- Function: keeps the leads to two ablation antennas off the floor, by hanging them from the horizontal boom above the cart.
- Boom: a painted aluminium tube, 30 mm wide and 42 mm high, with corners of radius 10 and a wall of 2.5 mm. A cable conduit runs inside, so the tube must not be drilled. Both of its ends are closed off by welded parts.
- Heights are from the tube's axis. Nothing may stand more than 28 mm above it, or the lowered cart becomes taller.
- Leads: a bundle of up to 20 mm, laid in by hand from one side.
- Load: about 1 kg of leads, and 20 N when someone tugs at them.
- Indoors, wiped with disinfectant.
- 50 a year.

The tube can't be drilled and its ends are closed, so the hook is a C that slides on from the side and is glued. One such shape, 50 times a year, doesn't pay for a mould. It is printed from PA12 powder, smoothed and painted.

The C follows the tube, with 0.15 mm of play at its closed side and 0.35 mm above and below for paint and glue. Its upper flange lies on the tube and takes the weight, so the glue only keeps the hook from sliding off. That flange is 4 mm thick and ends 25.4 mm above the axis, inside the 28 mm allowed.

Below the tube a slot 24 mm deep and about 30 mm high is open to one side, enough for a 20 mm bundle and the fingers that lay it in. Its floor is 14 mm thick and 36 mm long. Its two ends, over which the leads bend down, are rounded by 10 mm, since a tug would kink the leads over square edges. A tug of 20 N at the tip gives 20 x 30 / (16 x 14² / 6) = 1.1 MPa, even if only the 16 mm between the rounded ends bear it. The 6 mm back beside the tube bears more. The tug tips the hook, so that one edge of the tube's flat top, 10 mm wide, carries about 52 N, 23 mm from the middle of the back: 52 x 23 / (44 x 6² / 6) = 4.5 MPa. A tug toward the open side pulls 45 mm below the flat of the tube's side, and loads the other edge of the flat top with about 20 x 45 / 10 = 90 N, 13 mm from the middle of the back: 90 x 13 / (44 x 6² / 6) = 4.4 MPa. Both are about a tenth of what PA12 stands. On a flat floor only friction would hold the leads, about 3 N for 1 kg, and a tug of 20 N toward the open side would pull them out. So the floor ends in a lip 6 mm thick and 8 mm high, which stands outside the slot's 24 mm and has all its edges rounded by 2 mm. Over that rounding, a 20 mm bundle of 1 kg climbs out only at 10 x √(12² - 4²) / 4 = 28 N, and the 22 mm left above the lip still let it in.

The model, in build123d:

```python
"""Boom hook."""

from functools import cache
from math import radians, sin, tan
from build123d import *

BOOM_TUBE = (30, 42, 2.5, 10)


def outline(points):
    """A face through (x, y) corners; a third number rounds a corner, or chamfers it if negative."""
    corners, edges = [], []
    for before, at, after in zip(points[-1:] + points[:-1], points, points[1:] + points[:1]):
        p, size = Vector(*at[:2]), at[2] if len(at) > 2 else 0
        a, b = (Vector(*before[:2]) - p).normalized(), (Vector(*after[:2]) - p).normalized()
        half_angle = radians(a.get_angle(b)) / 2
        back = size / tan(half_angle) if size > 0 else -size
        crown = p + (a + b).normalized() * (size / sin(half_angle) - size) if size > 0 else None
        corners.append((p + a * back, crown, p + b * back))
    for (start, crown, end), (following, _, _) in zip(corners, corners[1:] + corners[:1]):
        if (end - start).length > 1e-6:
            edges.append(Edge.make_line(start, end) if crown is None else Edge.make_three_point_arc(start, crown, end))
        if (following - end).length > 1e-6:
            edges.append(Edge.make_line(end, following))
    face = Face(Wire(edges))
    return face if face.normal_at().Z > 0 else -face


def slab(points, z0, z1, plane=Plane.XY, mode=Mode.ADD):
    """Extrudes an outline or face that lies on the plane from z0 to z1 along its normal."""
    face = outline(points) if isinstance(points, list) else points
    extrude(plane.offset(z0) * face, z1 - z0, dir=plane.z_dir, mode=mode)


SIDE = Plane.XZ  # x along, z up; its normal is -y
END = Plane.YZ  # y along, z up; its normal is +x


@cache
def make_boom_hook():
    """Hangs on the boom tube, and can take the leads to the needles."""
    w, h = BOOM_TUBE[0] / 2 + 0.15, BOOM_TUBE[1] / 2 + 0.35
    with BuildPart() as hook:
        slab([(-w, h + 4, 1), (-w, h), (w, h, BOOM_TUBE[3]), (w, -h, BOOM_TUBE[3]), (-w, -h), (-w, -h - 14, 3), (w - 6, -h - 14, 4), (w - 6, -81, 2), (w + 6, -81, 8), (w + 6, h + 4, 8)], -22, 22, END)
        slab([(-18, -80, 2), (18, -80, 2), (18, -66, 10), (-18, -66, 10)], 3 - w, w + 3, SIDE)  # the floor; the leads bend down over its round ends
        with BuildPart() as lip:  # keeps the leads in when they are tugged
            slab([(-w - 6, -81), (-w, -81), (-w, -58), (-w - 6, -58)], -22, 22, END)
            fillet(lip.edges(), 2)
    return hook.part


result = make_boom_hook()
```
